Design the emergency stop button for a robotic mower's control panel. It must be found at a glance and pressed with a flat hand, and it must keep hose water out of the panel.

Datum: the circuit board's face, midway between two switches that lie 12 apart along y. Sizes in mm.

- Board: leave 2.6 over the board for each switch. Travel is about 1, at about 3 N.
- Panel: underside at z 4.5, top face at z 7, with a raised edge to z 8.6 round the opening. The opening clears by 0.35 an outline with corners (-17, 25), (-17, -34), (21, -18) and (21, 28).
- Screw bosses, 4.8 across, join panel and board at (-22, 25), (-22, -15), (-7, -35), (26, -11), (26, 27) and (-4, 31).

Sun and frost reach it. Annual need: 60,000.

Button, spring and seal can be one piece if the material is elastic. Silicone stays soft in frost, stands sunlight and can be coloured red right through, so it is pressed in one mould.

The cap fills the panel's opening and stands 5 mm above the top face, 3.4 mm above the raised edge, where a flat hand reaches it. It is hollow, with a 2 mm top and walls about 1.2 mm thick that give under the hand. Two plungers of 6 mm hang inside and end 2.6 mm above the board, one over each switch. The force at 1 mm of travel has to be tested.

A flange 2.4 mm wide and 4 mm high runs round the foot. The screw bosses stand close round it and locate it. On the flange is a ridge 1.2 mm high. The board presses it against the panel's underside, which leaves it only 0.5 mm, and that closes the joint all round.

Two grooves in the flange's underside, 1.5 mm wide and 1 mm deep, lead between the bosses from the hollow to the dry inside of the panel. Without them the flange would shut in the air under the cap. Pushing the whole top down 1 mm would squeeze that air by a tenth, which adds nearly 20 N to the two switches' 6 N, and air that cools by 30 °C would shrink as much and could pull the top down onto the switches. Over the grooves, 3 mm of flange is left to back the ridge.

The part in CadQuery (millimetres):

```python
"""Stop key. The brief's datum lies at (29, -85, 257) here, with the axes the same way round. The console is the brief's panel."""

import math
import cadquery as cq

DRAFT = 1
SIDES = (-1, 1)
CONSOLE_Z = 264
CONSOLE_WALL = 2.5
BIG_KEY, BIG_KEY_H = [(12, 60), (12, 119), (50, 103), (50, 57)], 5
SMALL_KEY_X = 29
KEYPAD_Z = CONSOLE_Z - CONSOLE_WALL - 4.5
KEY_FLANGE, KEY_RIDGE = (2.4, 4), (1, 1.2)  # width and height of the keys' flange, and of the sealing ridge on it
STOP_CONTACTS = 12
KEY_VENT = (1.5, 1)  # width and depth of the grooves that let the air out under the stop key's flange


def outline(points, blend):
    """A closed outline. Each corner is rounded from so far before it to so far after it."""
    points = [cq.Vector(*p) for p in points]
    corners = []
    for k, p in enumerate(points):
        ways = [points[k - 1] - p, points[(k + 1) % len(points)] - p]
        corners.append([p + way.normalized() * blend for way in ways])
    edges = []
    for k, (p, (start, end)) in enumerate(zip(points, corners)):
        edges.append(cq.Edge.makeBezier([start, p, end]))
        edges.append(cq.Edge.makeLine(end, corners[(k + 1) % len(points)][0]))
    return cq.Wire.assembleEdges(edges)


def inset(points, by):
    """A flat polygon with each side moved inward."""
    points = [cq.Vector(*p) for p in points]
    sides = list(zip(points, points[1:] + points[:1]))
    turn = math.copysign(1, sum(a.cross(b).z for a, b in sides))
    normals = [cq.Vector(0, 0, turn).cross(b - a).normalized() for a, b in sides]
    moved = [p + (normals[k - 1] + normals[k]) * (by / (1 + normals[k - 1].dot(normals[k]))) for k, p in enumerate(points)]
    return [(p.x, p.y) for p in moved]


def upright(plan, blend, z0, z1, shrink0=0, shrink1=0):
    """A plan outline drawn from z0 to z1, and moved inward so far at each."""
    rings = [outline([(x, y, z) for x, y in inset(plan, by)], blend) for z, by in ((z0, shrink0), (z1, shrink1))]
    if shrink0 == shrink1:
        return cq.Workplane(obj=cq.Solid.extrudeLinear(rings[0], [], cq.Vector(0, 0, z1 - z0)))
    return cq.Workplane(obj=cq.Solid.makeLoft(rings, True))


stop = [(x, -y) for x, y in BIG_KEY]
flange = inset(stop, -KEY_FLANGE[0])
middle = round(sum(y for _, y in stop) / len(stop))
switches = [(SMALL_KEY_X, middle + s * STOP_CONTACTS / 2) for s in SIDES]  # the stop key works two contacts

# Hollow silicone key on a flange, whose ridge the board presses against the console
(wide, high), foot = KEY_RIDGE, KEYPAD_Z + KEY_FLANGE[1]
top = CONSOLE_Z + BIG_KEY_H
ridge = upright(flange, 3, foot, foot + high, wide / 2, wide * 0.8).cut(
    upright(flange, 2.5, foot, foot + high, wide * 1.5, wide * 1.2)
)
stop_key = (
    upright(flange, 3, KEYPAD_Z, foot)
    .union(ridge)
    .union(upright(stop, 4, KEYPAD_Z + 1, top - 1, 0, 0.3).union(upright(stop, 4, top - 1, top, 0.3, 1.3)))
    .cut(upright(stop, 3, KEYPAD_Z - 1, top - 2, 1.2, 1.6))
)

# a plunger stands over each switch, thicker toward its root
tip = KEYPAD_Z + 2.6
plungers = (
    cq.Workplane("XY", origin=(0, 0, tip))
    .pushPoints(switches)
    .circle(6 / 2)
    .extrude(top - 1 - tip, taper=-DRAFT)
)
stop_key = stop_key.union(plungers)

wide, deep = KEY_VENT
groove = cq.Workplane("XY", origin=(0, middle, KEYPAD_Z - 1)).box(60, wide, 1 + deep, centered=(False, True, False))
stop_key = stop_key.cut(groove)  # one bar under the plungers cuts a groove on each side

result = stop_key
```
